Between neighbouring doors of a parcel locker on a delivery robot stands an upright, four to a robot and 80 a year. It fits between a top and a bottom rail that are 436.5 mm apart and 25.4 wide, and a plate that carries seals and locks lies flat against its inner face. On the two front uprights a hollow crossrail, 38.1 high, also butts against the middle of the forward face. Every millimetre of width is taken from the parcel openings. Reckon with a person who leans on the roof with 750 N, or pushes the upright inward at mid-height with 300 N. It stands in rain and sun.

The push decides, not the weight. 300 N in the middle of 436.5 mm bends the post with 33 N m. A 6063-T6 tube, 25.4 deep, 31.75 wide and 1.6 thick, has 1,364 mm³ in that direction, so it sees 24 MPa. The 750 N from the roof add about 4 MPa on 173 mm². The depth matches the rails, so the plate behind lies flat on post and rails alike.

The post is sawn square, and both ends are closed when the rails are welded on. A 4 mm hole half-way up the forward face lets hot gas out during welding and in the powder oven. On the front posts it opens into the hollow crossrail, which does no harm. The post is welded in and coated with the locker.

CAD program (build123d, mm):

```python
"""Door post."""

from build123d import *

SKIN = [(90, 469, 470, 702, 172, 62), (150, 483, 487, 743, 188, 114), (205, 491, 496, 779, 194, 152), (265, 495, 501, 804, 197, 180),
        (335, 496, 503, 824, 197, 192), (395, 492, 503, 822, 197, 192), (437, 487, 502, 809, 194, 194), (467, 481, 499, 778, 188, 202),
        (496, 469, 496, 732, 180, 212), (521, 443, 492, 690, 174, 216), (543, 407, 481, 651, 162, 202), (559, 376, 448, 621, 136, 174),
        (569, 345, 362, 594, 70, 130)]
TRIM = 2.6
DECK_GAP = 0.4
FRAME_TOP = SKIN[-1][0] + DECK_GAP
DECK_Z = FRAME_TOP + TRIM
TUBE, TUBE_WALL, TUBE_R, VENT = 38.1, 2, 3, 4
ROOF_Z = 1066
WALL_T = 1.9
FLOOR_T = 4.76
BAR = 25.4
BAR_WALL = 1.6
MID_POST = 31.75
LOCKER_FLOOR, CEILING = DECK_Z + FLOOR_T, ROOF_Z - WALL_T
BAY_Z = (LOCKER_FLOOR + BAR, CEILING - BAR)
BAY_H = BAY_Z[1] - BAY_Z[0]
Y = Vector(0, 1, 0)
CUT = Mode.SUBTRACT


def rod(d, start, way, length, mode=Mode.ADD):
    add(Solid.make_cylinder(d / 2, length, Plane(start, z_dir=way)), mode=mode)


def hole(d, start, way, length):
    rod(d, start, way, length, CUT)


def tube(length, holes=(), size=(TUBE, TUBE), wall=TUBE_WALL, r=TUBE_R):
    """A box tube about its middle along z. A hole: its diameter, where it enters, its way in, and whether it passes both walls."""
    with BuildPart() as part:
        with BuildSketch():
            for inset, mode in ((0, Mode.ADD), (wall, CUT)):
                if r:
                    RectangleRounded(size[0] - 2 * inset, size[1] - 2 * inset, r - inset, mode=mode)
                else:
                    Rectangle(size[0] - 2 * inset, size[1] - 2 * inset, mode=mode)
        extrude(amount=length / 2, both=True)
        for d, at, way, through in holes:
            across = abs(way.X) * size[0] + abs(way.Y) * size[1]
            hole(d, Vector(at) - way * across / 2, way, across if through else wall + 1)
    return part.part


length = BAY_H
holes = [(VENT, (0, 0, 0), Y, False)]
size = (BAR, MID_POST)

result = tube(length, holes, size, BAR_WALL, 0)
```
